The two ends of a robot cell's guard are glazed, so that operators can watch the work.

- The opening between the aluminium bars is 960 mm wide and 810 high.
- A rubber channel lines the bars' slots on all four sides. It takes an edge up to 8 mm deep, over a 2 mm rubber floor, and its gap is 5.3 mm before it is stretched.
- The pane slides in along the slots before the last bar closes the frame.
- It must stop a 40 g part thrown at 8 m/s and a person who leans on it, and must not splinter.
- Indoors, with swings of 20 °C; dust is wiped off daily.

Needed: 20 a year.

A thrown part brings only 0.5 x 0.04 x 8² = 1.3 J, but glass might still splinter under a harder knock. Acrylic cracks too. Polycarbonate stays whole, at the cost of scratching more easily when dust is wiped off.

The pane is 6 mm thick, so the rubber grips it with 0.35 mm of squeeze on each face. It measures 974 x 824 mm: the opening and 7 mm into the slot on every side, which leaves 1 mm to each rubber floor. Over 20 °C the long side grows by about 1.3 mm and the aluminium round it by 0.4 mm, so the pane needs 0.9 mm of room and has 2. At the full 8 mm into each slot it would touch the 2 mm rubber floors from the start. To press each in by 0.4 mm takes about 4 MPa x 0.4 / 2 x 6 mm = 5 N per mm of edge, and a sheet this thin bows at about 3.

It is routed from sheet with the protective film on. The corners have a 3 mm radius, so they do not cut the rubber as the pane slides in. There are no holes, where cracks could start. Resting on its lower floor, the pane has 6 mm of edge left in the upper slot. Whether that still holds when someone leans on the pane and it bows is to be tested.

CAD program (OpenSCAD, mm):

```openscad
// Side pane.

$fn = 96;

CELL_W = 1120;
TABLE_Z = 800;
TOP_Z = 1770;
BAR = 40;
GUARD_H = TOP_Z - TABLE_Z;
SIDE_BAR = CELL_W - 4 * BAR;
PANE_T = 6;
PANE_IN = 8;
PANE_PLAY = 2;  // room between the slots' rubber floors, as the pane grows more than the bars
SIDE_OPENING = GUARD_H - 4 * BAR;

// A plate with round corners.
module slab(length, width, radius, z0, z1) {
    translate([0, 0, z0])
        linear_extrude(z1 - z0)
            offset(r = radius)
                square([length - 2 * radius, width - 2 * radius], center = true);
}

SIDE_PANE = [SIDE_BAR + 2 * PANE_IN - PANE_PLAY, SIDE_OPENING + 2 * PANE_IN - PANE_PLAY];
PANE_R = 3;

module pane(size) {
    slab(size[0], size[1], PANE_R, -PANE_T / 2, PANE_T / 2);
}

pane(SIDE_PANE);
```
